- A robot's hand-held control unit has 4.4 m of cable, 7 mm thick. When not in use, the cable is wound round two of these, 416 mm apart on the rear panel.
- Panel: 2 mm steel sheet with a 5.5 mm hole, reached from behind.
- The cable must not be bent tighter than a 30 mm radius, and must not slip off while the robot drives.
- Somebody may tug the cable with 100 N.
- Stand out no more than 50 mm from the panel.
- 1,000 a year.

One turn round both horns takes 2 × 416 + π × 71 = 1,055 mm of cable, so 4.4 m makes just over four turns. Side by side, four turns need about 30 mm. The drum is 35 mm long and 64 mm across, which bends the cable at a 32 mm radius.

A rim of 78 mm stands 7 mm proud, one cable thickness, and keeps the turns on. The whole horn is 38 mm high.

It is turned from 6061-T6 and anodised. The inside is bored out to a 3 mm wall to save weight. An 8 mm floor remains for an M5 thread, so one screw from behind holds it and no screw head shows in front. A cable tugged with 100 N pulls the horn by both strands of a turn, so with up to 200 N. At the rim that tilts it with 7.6 N m. Over the 32 mm to the drum's edge that pulls the screw with about 240 N, which is little for an M5. The tug can also turn the round horn on its one screw, with up to 100 N × 35.5 mm = 3.6 N m. That is not far below what an M5 is tightened with, so the screw gets medium thread locker.

The model, in build123d:

```python
"""Cable horn."""

import functools
from build123d import *

HORN = (64, 38)
DOWN = (Align.CENTER, Align.CENTER, Align.MAX)
hole_table = []  # place, diameter, depth and countersink of each hole drawn, for the machinist


def outline(points, plane=Plane.XY):
    """A sketch through corners (u, v); a third number is that corner's radius."""
    with BuildSketch() as sketch:
        corners = [p[:2] for p in points]
        turn = sum(a[0] * b[1] - a[1] * b[0] for a, b in zip(corners, corners[1:] + corners[:1]))
        Polygon(*(corners if turn > 0 else corners[::-1]), align=None)
        for u, v, radius in (p for p in points if len(p) > 2):
            fillet(sketch.vertices().sort_by_distance((u, v, 0))[0], radius)
    return plane * sketch.sketch


def turned(points):
    """The half section of a round piece through (diameter, z); a third number is that corner's chamfer."""
    corners = []
    for before, here, after in zip(points[-1:] + points[:-1], points, points[1:] + points[:1]):
        at = Vector(here[0] / 2, here[1])
        cut = [at + (Vector(p[0] / 2, p[1]) - at).normalized() * here[2] for p in (before, after)] if len(here) > 2 else [at]
        corners += [(p.X, p.Y) for p in cut]
    return outline(corners, Plane.XZ)


def holes(places, diameter, depth, countersink=0.0):
    """Holes that go down from each place. A thread is a hole of its major diameter."""
    hole_table.extend((place, diameter, depth, countersink) for place in places)
    with Locations(*places):
        Cylinder(diameter / 2, depth, align=DOWN, mode=Mode.SUBTRACT)


@functools.cache
def make_cable_horn():
    d, length = HORN
    with BuildPart() as horn:
        revolve(turned([(0, 0), (d, 0, 0.5), (d, length - 3), (d + 14, length - 3, 0.8), (d + 14, length, 0.8), (d - 6, length, 1), (d - 6, 8), (0, 8)]), Axis.Z)
        holes([Pos(0, 0, 8)], 5, 8)
    return horn.part


result = make_cable_horn()
```
